This shaft takes a motor's torque from a coupling to a toothed belt pulley. 500 a year.

Measure from the pulley's middle plane. The pulley is 17 mm wide, with a 13 mm bore and a keyway 4 mm wide and 1.8 mm deep, for a 4 × 4 × 14 mm parallel key. On both sides a loose spacer, 13.05 mm in bore, runs from 8.5 to 11.4 mm. A ball bearing with 12 mm bore follows, from 11.4 to 19.4 mm. Its inner ring must seat against the spacer. On the motor's side a clamp coupling with 10 mm bore begins at 35 mm; its disc, which must not be touched, begins at 49.7 mm. On the other side a cap leaves room up to 22 mm.

Torque is up to 3 N m, and the belt pulls sideways with up to 510 N. Every part is slid on from the ends.

Diameters fall from the middle outward, so everything slides on: a 12.98 mm pulley seat, 12.01 mm journals for a light press in the bearings, and a 10 mm stub. The shaft is turned from C45 bar, the key slot milled and the journals ground.

The seat tapers down to the journal between 9.9 and 10.9 mm, inside the spacer. It ends 0.5 mm short of the bearing, so the ring seats on the spacer and not on the shaft.

The key slot is 2.5 mm deep. The key then stands 1.5 mm into the pulley and keeps 0.3 mm of air above it.

The stub ends at 48 mm, which puts 13 mm in the coupling and stays 1.7 mm off the disc.

Bending is at most 255 N × 15.4 mm = 3.9 N m. On the slotted seat that is about 23 MPa. Torsion in the stub is 15 MPa. Plain C45 carries both without hardening.

The model, in build123d:

```python
"""Drive shaft."""

from build123d import *

LEAD_IN = 0.5
RAIL_W = 45
BEARING_BORE = 12
BEARING_W = 8
CAP_T = 3
SEAT_D, SEAT_PLAY = 13, 0.02
KEY_W = 4
KEY_L = 14
KEY_IN_SHAFT = 2.5
KEY_FLOOR = SEAT_D / 2 - KEY_IN_SHAFT
JOURNAL_D = BEARING_BORE + 0.01  # k6
END_FLOAT = 0.2  # the caps cannot pinch the bearings
BEARING_OUT = (RAIL_W - END_FLOAT) / 2 - CAP_T
BEARING_IN = BEARING_OUT - BEARING_W
SHAFT_END, STUB_D, STUB_END = 20, 10, 48


def outline(corners):
    """A face from corners (x, y) or (x, y, radius)."""
    points = [c[:2] for c in corners]
    if sum(a[0] * b[1] - a[1] * b[0] for a, b in zip(points, points[1:] + points[:1])) < 0:
        points.reverse()
    with BuildSketch() as sketch:
        Polygon(*points, align=None)
        for x, y, radius in (c for c in corners if len(c) == 3):
            fillet(sketch.vertices().sort_by_distance((x, y, 0))[0], radius)
    return sketch.sketch


def turned(corners):
    """The half section (radius, z) of a round piece, ready to revolve about Z."""
    return Plane.XZ * outline(corners)


def shaft_corners(stub):
    """Half section of a pulley shaft: two journals, the pulley's seat between them, and the motor stub if it has one."""
    journal, seat, shoulder = JOURNAL_D / 2, (SEAT_D - SEAT_PLAY) / 2, BEARING_IN - 0.5
    far = [(0, -SHAFT_END), (journal - LEAD_IN, -SHAFT_END), (journal, LEAD_IN - SHAFT_END), (journal, -shoulder), (seat, 1 - shoulder)]
    near = [(r, -z) for r, z in reversed(far)]
    if stub:
        near[-1:] = [(STUB_D / 2, SHAFT_END + LEAD_IN), (STUB_D / 2, STUB_END - LEAD_IN), (STUB_D / 2 - LEAD_IN, STUB_END), (0, STUB_END)]
    return far + near


stub = True

section = turned(shaft_corners(stub))
with BuildPart() as shaft:
    revolve(section, Axis.Z)
    with BuildSketch(Plane.YZ.offset(KEY_FLOOR)):
        SlotOverall(KEY_L, KEY_W, rotation=90)
    extrude(amount=KEY_W, mode=Mode.SUBTRACT)

result = shaft.part
```
